Two chains drop through a deck into our robot's column, at up to 0.9 m/s, and hang on either side of two fixed lips. They sway. Neither may ever land on the lips' upper ends; this part sees to that.

Datum: the deck's top and the column's axis. The deck is 12 thick, with an opening 75 wide and M3 threads 3 ahead of the axis, 43 to each side. The lips are 2 thick, from 4 to 2 ahead, begin 18 from the middle and end 13 below the deck's top.

Ahead hang U-shaped links, 50 wide with 5 mm walls, open to the rear. The walls' edges are 13 ahead, the hinge barrels inside the U 37 ahead. A cable's clips inside come within 11.5 of the middle. Higher up, the links curve away forward.

Behind hang flat links, 50 wide, their front face 33 behind with the arm level, but only 9 with it tilted right down. From it, lugs 5 wide stand out 8.5 at both edges, and a 13 mm rack runs down the middle. 100 a year.

Each chain needs a stop that touches it on a harmless face before its walls or lugs get to the lips.

For the U-shaped links that is a finger inside the U, 12 wide and 107 above the deck. Its front is 29.5 ahead. The hinge barrels meet it after 7.5 mm of sway, when the walls are 5.5 ahead, still 1.5 short of the lips. It clears the cable's clips by 5.5, and its tip leans back so that links feed past it.

For the flat links there are two ramps, from 9 to 17.5 either side of the middle, so they pass between rack and lugs. Their faces end 8 behind. When a link rests there, its lugs are 1.5 clear of the lips. The tops slope, to turn a tail that comes down on them.

A low ridge joins everything across the opening, 1.3 over the lips, and two 5 mm feet take the M3 screws. The finger has a window.

I print it in PA12, unpainted, as nobody sees it.

CAD program (CadQuery, mm):

```python
"""Chain divider. It stands over the lips. Its finger keeps the U-shaped links in front of them and its two ramps keep the flat links behind, so that no wall or lug can land on a lip.
z runs up from the floor, with the deck's top at 517; the column's axis is at x = 0, and ahead is -x"""

import cadquery as cq

DECK_T = 12
DECK_Z = 505
TOWER_W = 78
TRACK_X = -7
TRACK_W = 10
TRACK_LIP = 2
TRACK_Y = 18
DIVIDER_FRONT, DIVIDER_BACK, DIVIDER_TOP, FOOT_T = -29.5, 8, 624, 5  # the first two: as far as the U-shaped links' hinge barrels and the flat links' front face can swing toward the lips
SIDES = (-1, 1)

CLEAR = {2: 2.4, 2.5: 2.9, 3: 3.4, 4: 4.5, 5: 5.5, 6: 6.6}
LIP_X = TRACK_X + (TRACK_W - TRACK_LIP) / 2
DIVIDER_SCREWS = [(LIP_X, s * 43) for s in SIDES]

low, deck, ridge, side = DECK_Z + 0.3, DECK_Z + DECK_T, DECK_Z + 24, TOWER_W / 2 - 2

finger = (
    cq.Workplane("XZ")
    .polyline([
        (DIVIDER_FRONT, low),
        (LIP_X + 2, low),
        (LIP_X + 2, DIVIDER_TOP - 60),
        (DIVIDER_FRONT + 12, DIVIDER_TOP),
        (DIVIDER_FRONT, DIVIDER_TOP - 30),
    ])
    .close()
    .extrude(6, both=True)
    .edges(cq.selectors.NearestToPointSelector((LIP_X + 2, 0, DIVIDER_TOP - 60)))
    .fillet(40)
    .edges(cq.selectors.NearestToPointSelector((DIVIDER_FRONT, 0, DIVIDER_TOP - 30)))
    .fillet(40)
    .edges(cq.selectors.NearestToPointSelector((DIVIDER_FRONT + 12, 0, DIVIDER_TOP)))
    .fillet(1.5)
)
window = (
    cq.Workplane("XZ")
    .polyline([
        (DIVIDER_FRONT + 6, low + 8),
        (LIP_X - 5, low + 8),
        (LIP_X - 5, DIVIDER_TOP - 55),
        (DIVIDER_FRONT + 6, DIVIDER_TOP - 40),
    ])
    .close()
    .extrude(10, both=True)
    .edges("|Y")
    .fillet(3)
)
gable = (
    cq.Workplane("XZ")
    .polyline([
        (LIP_X - 2, low),
        (LIP_X + 2, low),
        (LIP_X + 2, ridge - 8),
        (LIP_X, ridge),
        (LIP_X - 2, ridge - 8),
    ])
    .close()
    .extrude(side, both=True)
    .edges(cq.selectors.NearestToPointSelector((LIP_X, 0, ridge)))
    .fillet(0.5)
)
ramp_y = TRACK_Y - 0.5
ramp = (
    cq.Workplane("XZ", origin=(0, ramp_y, 0))
    .polyline([
        (LIP_X - 4, low),
        (DIVIDER_BACK, low),
        (DIVIDER_BACK, low + 6),
        (LIP_X - 4, ridge + 3),
    ])
    .close()
    .extrude(ramp_y - 9)
    .edges(cq.selectors.NearestToPointSelector((DIVIDER_BACK, (ramp_y + 9) / 2, low + 6)))
    .fillet(10)
    .edges(cq.selectors.NearestToPointSelector((LIP_X - 4, (ramp_y + 9) / 2, ridge + 3)))
    .fillet(0.6)
)
cheek = cq.Workplane("XY", origin=(LIP_X, side - 5, low)).box(
    20, 5, deck + FOOT_T - low, centered=(True, False, False)
)
foot = cq.Workplane("XY", origin=(LIP_X, side, deck)).box(
    20, 43 + 4.5 - side, FOOT_T, centered=(True, False, False)
)
screw_holes = (
    cq.Workplane("XY", origin=(0, 0, deck))
    .pushPoints(DIVIDER_SCREWS)
    .circle(CLEAR[3] / 2)
    .extrude(FOOT_T)
)

divider = finger.cut(window).union(gable)
for part in (ramp, cheek.union(foot)):
    divider = divider.union(part).union(part.mirror("XZ"))
divider = divider.cut(screw_holes)

result = divider
```
